Design the larger gear of a right-angle drive that turns a toy drone's propeller. Datum: the crossing of the two axes, z along the rotor.

- Pinion: acetal, 13 teeth, module 0.4, pressure angle 20 degrees, profile shift +0.15, addendum 1.05 modules. Its teeth lie 4.3 to 6 mm from the rotor axis, and its nose, 2.6 mm across, reaches in to 2.6 mm from that axis.
- Reduction: 30 to 13.
- Shaft: 1.5 mm steel, knurled where the gear sits.
- Two bronze bushes face the gear, with 4 mm flanges at z = -0.18 and z = 3.95. The gear itself takes the thrust between them, 0.42 N, which acts upward or downward depending on the rotor.
- Torque 3.2 mN m at 14,900 rpm.
- Three separate mouldings set the spacing, and nothing is adjusted in assembly. The gear must never be clamped.
- The housing leaves a radius of 7.7 mm. 200,000 a year.

Since nothing can be adjusted, the wheel has to tolerate its surroundings. It is 3.91 mm long in a gap of 4.13 mm. The 0.22 mm of float absorbs moulding scatter and nylon's swelling in damp air. It can move 0.08 mm into mesh, so the teeth are thinned by 0.17 mm to keep backlash there.

Nylon runs well against an acetal pinion and is tough in small teeth. At a mean radius of 5.15 mm the tooth force is 3.2 / 5.15 = 0.62 N. Taken at the tip of one tooth, with only its pitch-line thickness, that bends it to about 14 MPa.

The hub is about 3.2 mm across, which clears the pinion's nose by about 1 mm. A web 0.9 mm thick joins it to the toothed rim. The bore is 1.42 mm for a press fit on the knurl. The teeth open toward the foot, so the mould parts at the flat back and pulls straight.

The part in build123d (millimetres):

```python
"""Bevel wheel."""

import functools
import math
from build123d import *

WALL = 0.8
TIGHT = 0.08
LEAD_IN = 0.2
POD_H = 5.15
MODULE, PINION_TEETH, WHEEL_TEETH, PRESSURE_ANGLE = 0.4, 13, 30, 20
ADDENDUM, DEDENDUM = 1.05, 1.45  # in modules: deep teeth, which stay in mesh wherever thrust pushes the wheel
SHIFT, BACKLASH = {PINION_TEETH: 0.15, WHEEL_TEETH: -0.15}, {PINION_TEETH: 0, WHEEL_TEETH: 0.17}
TEETH_FROM = 4.3
TEETH_TO = 6
GEAR_HUB_R = 1.6
WHEEL_FOOT = -0.1
WHEEL_WEB = 2.9
BACK_FLOAT = 0.14
SHAFT_D = 1.5
BUSH_FLANGE_T = 0.4
ROOM_H = POD_H - WALL
WHEEL_BACK = ROOM_H - BUSH_FLANGE_T - BACK_FLOAT


def cone_angles(teeth, mate):
    """Pitch and tip cone of a straight bevel gear, in radians."""
    pitch = math.atan2(teeth, mate)
    return pitch, pitch + math.atan((ADDENDUM + SHIFT[teeth]) / (math.hypot(teeth, mate) / 2))


def tooth_gap(teeth, mate):
    """The gap on the +x side of a bevel gear whose apex is the origin: an involute on the back cone, drawn toward the apex."""
    cone, angle = cone_angles(teeth, mate)[0], math.radians(PRESSURE_ANGLE)
    pitch = MODULE * teeth / 2 / math.cos(cone)
    base, involute = pitch * math.cos(angle), lambda a: math.tan(a) - a
    width = MODULE * (math.pi / 2 - 2 * SHIFT[teeth] * math.tan(angle)) + BACKLASH[teeth]
    spread = lambda r: width / 2 / pitch - involute(angle) + involute(math.acos(min(base / r, 1)))
    floor, tip = pitch - MODULE * (DEDENDUM - SHIFT[teeth]), pitch + MODULE * (ADDENDUM + SHIFT[teeth]) + 0.05
    start = max(base, floor + 0.1)
    middle, out = Vector(teeth, 0, mate) * (MODULE / 2), Vector(math.cos(cone), 0, -math.sin(cone))
    faces = []
    for size in (0.6, 1.15):
        point = lambda r, side: (middle + out * (r * math.cos(spread(r)) - pitch) + Vector(0, side * r * math.sin(spread(r)), 0)) * size
        flanks = [Edge.make_three_point_arc(*[point(r, side) for r in (start, pitch, tip)]) for side in (1, -1)]
        root = Wire.make_polygon([point(start, 1), point(floor, 1), point(floor, -1), point(start, -1)], close=False)
        mouth = Wire.make_polygon([point(tip, 1), point(tip + 0.3, 0), point(tip, -1)], close=False)
        faces.append(Wire([*flanks, *root.edges(), *mouth.edges()]))
    return Solid.make_loft(faces, ruled=True)


@functools.cache
def make_bevel_wheel():
    tip, bore_r = math.tan(cone_angles(WHEEL_TEETH, PINION_TEETH)[1]), (SHAFT_D - TIGHT) / 2
    with BuildPart() as wheel:
        with BuildSketch(Plane.XZ):
            Polygon((bore_r, WHEEL_FOOT + LEAD_IN), (bore_r + LEAD_IN, WHEEL_FOOT), (GEAR_HUB_R, WHEEL_FOOT), (GEAR_HUB_R + 0.1, WHEEL_WEB), (TEETH_FROM - 0.3, WHEEL_WEB),
                    (TEETH_FROM, TEETH_FROM / tip), (TEETH_TO, TEETH_TO / tip), (TEETH_TO + 0.05, WHEEL_BACK), (bore_r, WHEEL_BACK), align=None)
        revolve(axis=Axis.Z)
        gap = tooth_gap(WHEEL_TEETH, PINION_TEETH)
        with PolarLocations(0, WHEEL_TEETH):
            add(gap, mode=Mode.SUBTRACT)
    return wheel.part


result = make_bevel_wheel()
```
